- Carries the short instructions that a customer reads at a parcel hatch.
- It sits on a flat, powder-coated steel front, centred over the hatch.
- Heights from the ground: the hatch opening ends at 1145 mm; a code scanner starts at 1317 mm. The plate goes between them.
- Hatch width: 390 mm.
- No load but wiping and the odd knock.
- Sun, rain, cleaning agents; people touch it, so no sharp corners.
- Nothing may pierce the steel front.
- 40 a year.

A sign in full sun and rain should neither rust nor yellow, so I choose acrylic. At 40 a year it is cut by laser from 3 mm sheet, which also leaves a clean edge where fingers touch it. The cut leaves stress in that edge, though, and cleaners with alcohol could craze it, so the plate is annealed at about 80 °C after cutting.

A blank plate tells nobody how to use the hatch. So after annealing, and before the plate is bonded, the instructions are printed on it: mirrored, on the back of clear sheet, with white behind them, so that wiping can't wear them off. Three rows of up to 30 letters, with capitals 8 mm high, take about 180 mm by 40 mm, which fits even under the short upper edge. The program draws only the bare plate, though: the wording and its print file are still missing, and must be ready before a plate can be printed.

Between hatch and scanner there are 172 mm. The plate is 83 mm high, which leaves room above and below. Its lower edge is 376 mm, just under the hatch's width; the upper is 236 mm, so it is a trapezoid. The corners have a 2 mm radius.

It has no holes, because the front may not be pierced. The whole flat back is free for bonding, about 254 cm², far more than a 0.1 kg plate needs. The adhesive should stay elastic, since acrylic expands several times as much as steel. It grips the print, not the bare acrylic, so the ink must be one made for acrylic, and a printed offcut must first show that the adhesive neither dissolves nor lifts it.

The part in CadQuery (millimetres):

```python
"""Instruction plate. Origin on its back, at the middle of the lower edge, which lies 1204 above the ground; y points up, z out from the steel front."""

import cadquery as cq

NOTICE_W = (376, 236)
NOTICE_H = 83
NOTICE_T = 3

# clear sheet; the instructions are printed mirrored on its back, at z = 0, with white behind them
result = (
    cq.Workplane("XY")
    .polyline([(-NOTICE_W[0] / 2, 0), (NOTICE_W[0] / 2, 0), (NOTICE_W[1] / 2, NOTICE_H), (-NOTICE_W[1] / 2, NOTICE_H)])
    .close()
    .extrude(NOTICE_T)
    .edges("|Z")
    .fillet(2)
)
```
